- One of two beams that join the nose and tail of a spraying drone past its tank. The same part should serve left and right.
- Datum: the bolt line x = 0, the aircraft's middle y = 0, the lower plates z = 0. The upper plates lie at z = 76.
- Upright M5 bolts pass at y = -154, -110, 88, 110 and 154.
- Arm clips, with 6 mm feet, sit on the outer face with M4 screws at z = 60, y = -148, -124, 120 and 144.
- A cable duct and hose clips hang below on M4 screws at y = -66, -40, 16 and 60.
- An M3 screw's tip dips in from above at y = -141.
- The tank's side is 12 mm from the bolt line.
- Bending: 180 N m at most, upright.
- Spray mist and fertiliser.
- 600 a year.

A constant section with 180 N m on it suits an extrusion: 6063-T6, sawn to 340 mm, drilled, tapped and anodised.

The section is 20 x 76 mm, which stays 2 mm off the tank. The flanges, which carry most of the bending, are 4 mm thick; the side walls and the middle web are only 1.6 mm. With a 5.5 mm bolt hole through both flanges the section modulus is about 6,200 mm³, so the stress is 180,000 / 6,200 = 29 MPa.

A 1.6 mm wall would give the clips' M4 screws little more than two turns. The section therefore has a land on each side, 8 mm wide and 6 mm thick, at their height. Both faces are tapped, so one part fits either side. The duct and hose clips thread into the 4 mm lower flange, and a 5.5 mm hole in the top clears the M3 tip.

The part in CadQuery (millimetres):

```python
"""Side rail. One rail serves both sides: it is tapped on both faces. Drawn about its mid-height: z = 0 here lies 38 mm above the lower plates."""

import cadquery as cq

DECK = 3
RAIL_X, RAIL_W, RAIL_HALF, RAIL_WALL, RAIL_FLANGE = 156, 20, 170, 1.6, 4
RAIL_LOW, RAIL_HIGH = 564, 640
RAIL_LAND = (6, 8)  # thickness and width of the lands for the clips' screws
HEAD_DECK_TOP = RAIL_HIGH + DECK
DUCT_Y = -12
DUCT_SCREW = 28
TAIL_BOLT_Y = 88
CANOPY_STANDOFF = 60
CANOPY_SCREWS = [(RAIL_X, -141, HEAD_DECK_TOP), (143, -226, HEAD_DECK_TOP), (66, -322, HEAD_DECK_TOP + CANOPY_STANDOFF)]
FRONT_CLIP_Y, REAR_CLIP_Y, CLIP_Z, CLIP_SCREW = -136, 132, 624, 12
LEG_Y = 132
SOCKET_BOLT_Y = 22
RAIL_CLIP_Y = (-66, 60)
CLEAR = {3: 3.4, 4: 4.5, 5: 5.5, 6: 6.6}
SIDES = (-1, 1)


def whole(half):
    """A closed outline from its right half."""
    return [*half, *((-x, y) for x, y in reversed(half) if x)]


RAIL_BOLT_Y = (LEG_Y - SOCKET_BOLT_Y, LEG_Y + SOCKET_BOLT_Y)
RAIL_MID = (RAIL_LOW + RAIL_HIGH) / 2


def rail_section():
    """The rail's outline and its two chambers, about its middle."""
    w, h, (thick, wide) = RAIL_W / 2, (RAIL_HIGH - RAIL_LOW) / 2, RAIL_LAND
    inner, web = w - RAIL_WALL, RAIL_WALL / 2
    land = [(x, CLIP_Z - RAIL_MID + s * wide / 2) for x, s in ((inner, -1), (w - thick, -1), (w - thick, 1), (inner, 1))]
    return whole([(w, -h), (w, h)]), [whole([(inner, RAIL_FLANGE - h), (inner, -web)]), whole([(inner, web), *land, (inner, h - RAIL_FLANGE)])]


RAIL_HOLES_Y = [*(-y for y in RAIL_BOLT_Y), *RAIL_BOLT_Y, TAIL_BOLT_Y]
RAIL_TAPS = [(y + s * CLIP_SCREW, CLIP_Z - RAIL_MID) for y in (FRONT_CLIP_Y, REAR_CLIP_Y) for s in SIDES]
DUCT_TAPS = [(0, y) for y in (DUCT_Y - DUCT_SCREW, DUCT_Y + DUCT_SCREW, *RAIL_CLIP_Y)]

outer, chambers = rail_section()
rail = cq.Workplane("XZ").polyline(outer).close().extrude(RAIL_HALF, both=True)
for chamber in chambers:
    rail = rail.cut(cq.Workplane("XZ").polyline(chamber).close().extrude(RAIL_HALF, both=True))

bolt_holes = cq.Workplane("XY").pushPoints([(0, y) for y in RAIL_HOLES_Y]).circle(CLEAR[5] / 2).extrude(50, both=True)
clip_taps = cq.Workplane("YZ").pushPoints(RAIL_TAPS).circle(4 / 2).extrude(RAIL_W, both=True)
duct_taps = (
    cq.Workplane("XY", origin=(0, 0, RAIL_LOW - RAIL_MID))
    .pushPoints(DUCT_TAPS)
    .circle(4 / 2)
    .extrude(RAIL_FLANGE)
)
# room for a canopy screw's tip
canopy_hole = (
    cq.Workplane("XY", origin=(0, CANOPY_SCREWS[0][1], RAIL_HIGH - RAIL_MID))
    .circle(CLEAR[5] / 2)
    .extrude(-RAIL_FLANGE)
)

result = rail.cut(bolt_holes).cut(clip_taps).cut(duct_taps).cut(canopy_hole)
```
